Tray that closes a cutting carriage from below and carries its drive. Coordinates in mm: x from the centre plane, y along, z above the plate; the track's top is z 4.8.

- Cover: inside 208 × 422, centred on y 22; M4 bosses end at z 60, at (±89, −115), (±89, 108), (±88, 208); a cross wall behind the castors has its rear face at y −145
- Gear case: 110 wide, y 123–216, down to z 8; four M6 lugs at (±64, 137 and 204), undersides z 29.8; axle at y 172, z 32.8, in bosses up to 45 across that reach x ±70
- Wheels: 60 diameter, x ±88 to ±100
- Mains board: 140 × 80, centred (0, −42), M3 holes ±65, ±35; closed off from dust, with cables through three 8 mm grommets for a 2.5 wall
- Heat shield, left: two M8 bolts at y 18 and 122, z 49, seats at x −100
- Right wall: 24 mm inlet at y 80, 12 mm fuse holder at y 46, both z 38; the inlet's M3 screws at y 68, z 47.5 and y 92, z 28.5
- Earth: two M4 screws for ring tags, at (64, 110) and (−66, 70), seats at z 26
- Cable clips: two M3 screws, at (10, 22) and (−48, 22), seats at z 24
- Load: 140 N through the lugs
- 3,000 yearly; sparks, scale

So many seats at different heights suit one pressure die casting in A380, and 3,000 a year pays for the die. Sheet metal would need a bracket for nearly every one.

- **Shell:** 4 mm walls with 2° of draft. The floor's underside is at z 14, 9 mm above the track.
- **Flange:** 3 mm thick, it sits inside the cover with 0.5 mm of play at the sides and rear. The wheels reach z 62.8, above the flange, so it is cut away round them.
- **Drive:** the floor is open for the gear case, which hangs by its lugs on four cast bosses. Shared evenly, the load is 35 N on each. Side notches, open at the top, let the axle drop in.
- **Board room:** a cast 2.5 mm partition has three open-topped notches for slide-in grommets. A flat lid can close the room.
- **Shield seats:** the two pads are spot-faced 15 mm across, so both bolts seat at x −100 despite draft.

Holes are drilled and tapped in a jig, then the body is painted, with its earth seats masked.

The part in build123d (millimetres):

```python
"""Lower body."""

import functools
from math import cos, radians, sin, tan
from typing import NamedTuple
from build123d import *

ORIGIN = (0, 0, 0)
UP, DOWN, RIGHT, LEFT, BACK, FRONT = (0, 0, 1), (0, 0, -1), (1, 0, 0), (-1, 0, 0), (0, 1, 0), (0, -1, 0)
SIDES = (-1, 1)
COARSE = {3: 0.5, 4: 0.7, 5: 0.8, 6: 1, 8: 1.25}
CLEAR = {3: 3.4, 4: 4.5, 5: 5.5, 6: 6.6, 8: 9}
LEAD_IN = 0.4
DRAFT, DEEP_DRAFT = 1.5, 0.7


class Drilled(NamedTuple):
    """A drilled hole: its mouth, direction, drill and depth, and what is tapped, reamed or countersunk in it."""
    at: tuple
    along: tuple
    d: float
    depth: float
    tap: float = 0
    tap_depth: float = 0
    pitch: float = 0
    ream: float = 0
    countersink: float = 0


def tapped(at, along, size, depth):
    return Drilled(at, along, round(size - COARSE[size] + 0.01, 1), depth + 3 * COARSE[size], size, depth, COARSE[size])


TRACK_T = 4.76
GROOVE_DEPTH = 2
RAIL_Z = TRACK_T - GROOVE_DEPTH
COVER_L, COVER_W, COVER_R, COVER_Y, WALL = 430, 216, 38, 22, 4
RIM_Z = 57
BODY_SCREWS = [(side * x, y) for side in SIDES for x, y in ((89, -115), (89, 108), (88, 208))]
BASE_Z, BASE_W, BASE_Y, BASE_CHIN, BASE_R = 14, 166, (-134, 228), 50, 16
FLANGE_T, FLANGE_INSET, FLANGE_FRONT = 3, WALL + 0.5, -144
BASE_TOP, BASE_DRAFT = RIM_Z + FLANGE_T, 2
POWER_BOARD_AT = (0, -42, 26)
POWER_BOARD_HOLES = [(x * 65, y * 35) for x in SIDES for y in SIDES]
MAINS_PLUG = (50, 31)
CONTROL_PLUG = (-54, 20)
SENSOR_PLUG = (-38, 2)
PARTITION_Y = 3
PARTITION_T = 2.5
BOX_SCREWS = [(side * 75.5, y) for side in SIDES for y in (-105, PARTITION_Y)]
GROMMETS = [at[0] for at in (MAINS_PLUG, CONTROL_PLUG, SENSOR_PLUG)]
GROMMET_Z = 54
GROMMET_W = 8
SOCKET_Y, FUSE_Y, SOCKET_Z, FUSE_D = 80, 46, 38, 12
SIDE_WALL = Plane((BASE_W / 2 - (BASE_TOP - SOCKET_Z) * tan(radians(BASE_DRAFT)), 0, SOCKET_Z), BACK, (cos(radians(BASE_DRAFT)), 0, -sin(radians(BASE_DRAFT))))
SOCKET_D = 24
SOCKET_SCREWS = [(side * 12, -side * 9.5) for side in SIDES]
BASE_EARTHS, BASE_CLIPS = [(64, 110, 26), (-66, 70, 26)], [(10, 22, 24), (-48, 22, 24)]
SHIELD_PAD_X = -100
SHIELD_SPOT_D = 15
SHIELD_BOLT_Z = 49
SHIELD_BOLTS = (18, 122)
WHEEL_D, AXLE_Y = 60, 172
AXLE_Z = RAIL_Z + WHEEL_D / 2
CASE_W = 110
CASE_Y = (122, 216)
CASE_R = 6
CASE_BOSS_X = 70
CASE_LUGS, LUG_T = [(side * 64, y) for side in SIDES for y in (137, 204)], 6


def outline(points, plane=Plane.XY):
    """A polygon; a third number rounds that corner."""
    with BuildSketch(plane) as sketch:
        turn = sum(a[0] * b[1] - b[0] * a[1] for a, b in zip(points, [*points[1:], points[0]]))
        Polygon(*[tuple(p[:2]) for p in (points if turn > 0 else points[::-1])], align=None)
        for x, y, radius in (p for p in points if len(p) == 3):
            fillet(sketch.vertices().sort_by_distance((x, y, 0))[0], radius)
    return sketch.sketch


def corners(xs, ys, radius=0):
    return [(x, y, radius) if radius else (x, y) for x, y in ((xs[0], ys[0]), (xs[1], ys[0]), (xs[1], ys[1]), (xs[0], ys[1]))]


def about(middle, width):
    return middle - width / 2, middle + width / 2


def grown(span, by):
    return span[0] - by, span[1] + by


def level(z):
    return Plane.XY.offset(z)


def slot(a, b, width, plane=Plane.XY):
    with BuildSketch(plane) as sketch:
        SlotCenterPoint(((a[0] + b[0]) / 2, (a[1] + b[1]) / 2), b, width)
    return sketch.sketch


def turned(profile, at=ORIGIN, along=UP, mode=Mode.ADD):
    """Revolves (radius, height) points about an axis; both ends are closed to it."""
    frame = Plane(at, z_dir=along)
    closed = [(0, profile[0][1])] * (profile[0][0] > 0) + list(profile) + [(0, profile[-1][1])] * (profile[-1][0] > 0)
    return revolve(outline(closed, Plane(at, frame.x_dir, -frame.y_dir)), Axis(at, along), mode=mode)


def bored(profile, at=ORIGIN, along=UP):
    turned(profile, at, along, Mode.SUBTRACT)


def steps(start, *runs, lead=LEAD_IN):
    """The profile of a stepped shaft from runs of (diameter, end), with both ends chamfered; a negative lead suits a bore."""
    points = []
    for d, end in runs:
        points += [(d / 2, start), (d / 2, end)]
        start = end
    if not lead:
        return points
    (r0, z0), (r1, z1) = points[0], points[-1]
    return [(r0 - lead, z0), (r0, z0 + abs(lead)), *points[1:-1], (r1, z1 - abs(lead)), (r1 - lead, z1)]


def boss(at, d, length, along=UP, mode=Mode.ADD, draft=DRAFT):
    """A cast boss, d across at its free end, that widens toward its root."""
    turned([(d / 2, 0), (d / 2 + length * tan(radians(draft)), length)], at, along, mode)


def drill(holes):
    cuts = []
    for hole in holes:
        r, full = hole.d / 2, hole.depth
        wide = max(hole.tap, hole.ream, hole.d) / 2
        mouth = [(hole.countersink / 2, 0), (wide, hole.countersink / 2 - wide)] if hole.countersink else [(wide, 0)]
        middle = [(wide, hole.tap_depth), (r, hole.tap_depth)] if hole.tap else [(wide, full)] if hole.ream else []
        cuts.append(turned([*mouth, *middle, (r, full), (0, full + 0.6 * r)], hole.at, hole.along, Mode.PRIVATE))
    add(cuts, mode=Mode.SUBTRACT)


def on_side_wall(y, z=0.0):
    return tuple(SIDE_WALL.from_local_coords((y, z)))


def cover_plan(inset, z, nose=0.0):
    front, rear = about(COVER_Y, COVER_L - 2 * inset)
    return outline(corners(about(0, COVER_W - 2 * inset), (front + nose, rear), COVER_R - inset), level(z))


def tray_form(inset):
    with BuildPart() as tray:
        extrude(outline(corners(about(0, BASE_W - 2 * inset), grown(BASE_Y, -inset), BASE_R - inset), level(BASE_TOP)), BASE_Z + inset - BASE_TOP, taper=BASE_DRAFT)
        fillet(tray.edges().group_by(Axis.Z)[0], 2 if inset else 3)
        chin = [(BASE_Y[0] - 10, RIM_Z + 5), (BASE_Y[0] + BASE_CHIN, BASE_Z - 1), (BASE_Y[0] - 10, BASE_Z - 1)]
        extrude(outline([(y + 1.6 * inset, z) for y, z in chin], Plane.YZ), BASE_W, both=True, mode=Mode.SUBTRACT)
    return tray.part


@functools.cache
def base_skin():
    with BuildPart() as skin:
        with BuildSketch(level(BASE_TOP)):
            add(cover_plan(FLANGE_INSET, 0))
            add(outline(corners(about(0, COVER_W), (FLANGE_FRONT, COVER_L))), mode=Mode.INTERSECT)
        extrude(amount=-FLANGE_T)
        add(tray_form(0))
        for y in SHIELD_BOLTS:
            face = Plane((SHIELD_PAD_X - 0.6, y, SHIELD_BOLT_Z), FRONT, (-1, 0, -0.03))
            extrude(outline([(-7.5, -8, 7), (7.5, -8, 7), (8.2, 9), (-8.2, 9)], face), -20)
    return skin.part


def grommet_outline(width, plane):
    """A U about the grommet's bore that ends under the lid."""
    half, top = width / 2, BASE_TOP - GROMMET_Z
    return outline([(-half, -half, half - 0.1), (half, -half, half - 0.1), (half + 0.2, top), (-half - 0.2, top)], plane)


@functools.cache
def base_room():
    """The inside of the lower body, with the openings for gear case, axle and wheels."""
    with BuildPart() as room:
        add(tray_form(WALL))
        for x, y in CASE_LUGS:
            boss((x, y, AXLE_Z - LUG_T / 2), 12, 14, DOWN, Mode.SUBTRACT)
        for x, y in POWER_BOARD_HOLES:
            boss(Vector(POWER_BOARD_AT) + (x, y, 0), 7, 10, DOWN, Mode.SUBTRACT)
        for at in (*BASE_EARTHS, *BASE_CLIPS):
            boss(at, 9, 10, DOWN, Mode.SUBTRACT)
        extrude(outline(corners(about(0, BASE_W), about(PARTITION_Y, PARTITION_T)), level(BASE_TOP)), BASE_Z - BASE_TOP, taper=-DEEP_DRAFT, mode=Mode.SUBTRACT)
        for x, y in BOX_SCREWS:
            extrude(slot((x, y), (1.1 * x, y), 7, level(BASE_TOP)), BASE_Z - BASE_TOP, taper=-DEEP_DRAFT, mode=Mode.SUBTRACT)
        for x in GROMMETS:
            extrude(grommet_outline(GROMMET_W, Plane((x, PARTITION_Y, GROMMET_Z), RIGHT, FRONT)), PARTITION_T, both=True)
        extrude(outline(corners(about(0, CASE_W + 1), grown(CASE_Y, 0.5), CASE_R), level(BASE_Z - 1)), WALL + 2, taper=-3)
        extrude(outline(corners(about(0, 2 * CASE_BOSS_X + 4), about(AXLE_Y, 37), 3), level(BASE_Z - 1)), WALL + 2, taper=-3)
        notch = [(AXLE_Y - 7, AXLE_Z - 7.5, 6.5), (AXLE_Y + 7, AXLE_Z - 7.5, 6.5), (AXLE_Y + 8.5, BASE_TOP), (AXLE_Y - 8.5, BASE_TOP)]
        extrude(outline(notch, Plane.YZ), BASE_W / 2 + 3, both=True)
        for side in SIDES:
            extrude(outline(corners(about(side * (BASE_W / 2 + 16), 30), about(AXLE_Y, 44), 3), level(RIM_Z)), FLANGE_T)
    return room.part


BASE_HOLES = [
    *[Drilled((x, y, BASE_TOP), DOWN, CLEAR[4], FLANGE_T + 1) for x, y in BODY_SCREWS],
    *[tapped((x, y, AXLE_Z - LUG_T / 2), DOWN, 6, 18) for x, y in CASE_LUGS],
    *[tapped(tuple(Vector(POWER_BOARD_AT) + (x, y, 0)), DOWN, 3, 7.5) for x, y in POWER_BOARD_HOLES],
    *[tapped((SHIELD_PAD_X, y, SHIELD_BOLT_Z), RIGHT, 8, 24) for y in SHIELD_BOLTS],
    *[tapped(at, DOWN, 4, 7) for at in BASE_EARTHS],
    *[tapped(at, DOWN, 3, 6.5) for at in BASE_CLIPS],
    *[tapped((x, y, BASE_TOP), DOWN, 3, 7) for x, y in BOX_SCREWS],
    *[Drilled(on_side_wall(y), tuple(-SIDE_WALL.z_dir), d, WALL + 1) for y, d in ((SOCKET_Y, SOCKET_D), (FUSE_Y, FUSE_D + 0.3))],
    *[tapped(on_side_wall(SOCKET_Y + y, z), tuple(-SIDE_WALL.z_dir), 3, WALL + 2) for y, z in SOCKET_SCREWS],
]

with BuildPart() as base:
    add(base_skin())
    add(base_room(), mode=Mode.SUBTRACT)
    for y in SHIELD_BOLTS:  # spot faces
        bored(steps(0, (SHIELD_SPOT_D, 3), lead=0), (SHIELD_PAD_X, y, SHIELD_BOLT_Z), LEFT)
    drill(BASE_HOLES)

result = base.part
```
